- Carries the type marking on a small servo's roof.
- It lies in a flat moulded recess, 5.8 x 9.6 mm and 0.2 mm deep, with 0.2 mm corner radii. Measure everything from the recess's centre and floor.
- Fingers and the sides of a wing bay rub across the roof, so no edge may stand above the recess.
- It is placed by hand; small errors must not make it ride up a wall.
- The wing is damp but not splashed, and there is no load.
- 30,000 are needed a year.

A rubbed label peels from its edges, so this one stays below the rim. PET foil 0.1 mm thick in a 0.2 mm recess leaves 0.1 mm of cover, and PET is not softened by damp air.

The outline is 5.5 x 9.3 mm. That gives 0.15 mm all round for placing by hand. The corners have a 0.3 mm radius, larger than the recess's 0.2 mm, so they do not catch in its corners.

The foil is self-adhesive and is cut from strip on a machined flexible die. Such a die cuts the 0.3 mm corners and holds the outline to about 0.1 mm, so at least 0.1 mm stays free all round. A steel-rule die would not do: its rule hardly bends that tightly, and an outline 0.25 mm too large would leave only 0.025 mm a side. A plain rounded rectangle needs no forming.

The part in build123d (millimetres):

```python
"""Label."""

from build123d import *

LABEL_LONG = 5.5
LABEL_WIDE = 9.3
LABEL_THICK = 0.1
LABEL_CORNER = 0.3

with BuildPart() as label:
    with BuildSketch():
        RectangleRounded(LABEL_LONG, LABEL_WIDE, LABEL_CORNER)
    extrude(amount=LABEL_THICK)

result = label.part
```
